A forearm support swivels on a fixed upright that stands on a force sensor. The sensor's top face is the datum. It has a 16 mm pilot standing 2 high and four M5 threads on a 36 circle, 11 deep. Two bearings of 20 bore and 10 width sit from 11.5 to 21.5 and from 36.5 to 46.5 up. A rotating hub surrounds them, its underside 8 above the datum, with an arc slot there 5 wide and 4 deep on a 41 circle. The upright must carry the stop that runs in this slot. A cap closes the hub at 50.5. A patient may lean with 150 N, 144 mm off the axis, which gives 22 N m. Indoors; 300 a year.

Bending decides the material. At the 20 mm seat, 22 N m gives 32 x 22,000 / (π x 20³) = 28 MPa, perhaps double at the shoulder, and C45 steel has ample reserve. It also turns to a close bearing seat.

The foot is a 50 mm flange, 7 thick, bored to drop over the pilot. The screws are M5 x 12 with button heads, 2.75 high, which sink into 3 mm counterbores, so the hub turns 1 mm above the flange without touching them; a cap head, 5 high, would hit it. A 22 mm shoulder sets the lower bearing at 11.5, and a circlip groove of 19 at 46.5 keeps the upper one down. The end, at 49.5, stays under the cap.

For the stop, a 4 mm pin is pressed into a hole reamed in the flange, 20.5 from the axis. Seat, shoulder and the flange's rim are turned in one chucking. The part is then held by its seat in a collet to face the underside and bore it for the pilot, so they run true to the seat. The finish is black oxide.

CAD program (FreeCAD, mm):

```python
"""Spindle."""

import math
import FreeCAD as App
import Part
from FreeCAD import Vector

CHASSIS_Z = 11
CHASSIS_T = 4
CHASSIS_TOP = CHASSIS_Z + CHASSIS_T
SHAFT_PLAY = 0.02
DOWEL_PRESS = 0.02
SENSOR_D, SENSOR_H, SENSOR_BOLTS, PILOT_D = 50, 26, 36, 16  # four M5 and a pilot on each face
SENSOR_Z = CHASSIS_TOP  # the sensor's underside, right on the chassis, the plate that carries it
SPINDLE_Z = SENSOR_Z + SENSOR_H
SPINDLE_FLANGE, SPINDLE_SHOULDER, SHOULDER_D, SPINDLE_D, SPINDLE_L = 7, 11.5, 22, 20, 49.5
SWIVEL_W = 10
SPACER_L = 15
SWIVEL_Z = SPINDLE_Z + SPINDLE_SHOULDER
SWIVEL_TOP = SWIVEL_Z + 2 * SWIVEL_W + SPACER_L
SPINDLE_GROOVE = 19
CLIP_GROOVE_W = 1.3
PIN_CIRCLE = 41


def sin(angle):
    return math.sin(math.radians(angle))


def cos(angle):
    return math.cos(math.radians(angle))


def polar(radius, angle):
    return radius * cos(angle), radius * sin(angle)


def circle_of(diameter, count=4, start=45):
    return [polar(diameter / 2, start + k * 360 / count) for k in range(count)]


def holes(shape, points, d, z, depth=None):
    """Holes down from height z; without a depth, right through."""
    bottom, length = (z - depth, depth) if depth else (z - 200, 400)
    return shape.cut([Part.makeCylinder(d / 2, length, Vector(x, y, bottom)) for x, y in points])


def turn(profile):
    """Revolves (radius, z) points about Z."""
    points = [Vector(x, 0, z) for x, z in profile]
    face = Part.Face(Part.makePolygon(points + points[:1]))
    turned = face.revolve(Vector(0, 0, 0), Vector(0, 0, 1), 360)
    return Part.makeSolid(turned.Shells[0])


CLEARANCE = {3: 3.4, 4: 4.5, 5: 5.5, 6: 6.6, 8: 9}
SPINDLE_SINK_D = 10.5
SPINDLE_SINK = 3
PILOT_L = 2.5

r, s, p, groove = SENSOR_D / 2, (SPINDLE_D - SHAFT_PLAY) / 2, PILOT_D / 2, SWIVEL_TOP - SPINDLE_Z
spindle = turn([(0, PILOT_L), (p, PILOT_L), (p, 0.4), (p + 0.4, 0), (r - 0.5, 0), (r, 0.5), (r, SPINDLE_FLANGE - 0.5), (r - 0.5, SPINDLE_FLANGE), (SHOULDER_D / 2, SPINDLE_FLANGE),
                (SHOULDER_D / 2, SPINDLE_SHOULDER), (s, SPINDLE_SHOULDER), (s, groove), (SPINDLE_GROOVE / 2, groove), (SPINDLE_GROOVE / 2, groove + CLIP_GROOVE_W),
                (s, groove + CLIP_GROOVE_W), (s, SPINDLE_L - 0.5), (s - 0.5, SPINDLE_L), (0, SPINDLE_L)])
spindle = holes(spindle, circle_of(SENSOR_BOLTS), CLEARANCE[5], 0)
spindle = holes(spindle, circle_of(SENSOR_BOLTS), SPINDLE_SINK_D, SPINDLE_FLANGE, SPINDLE_SINK)
spindle = holes(spindle, [(0, PIN_CIRCLE / 2)], 4 - DOWEL_PRESS, 0)

result = spindle
Part.show(result)
```
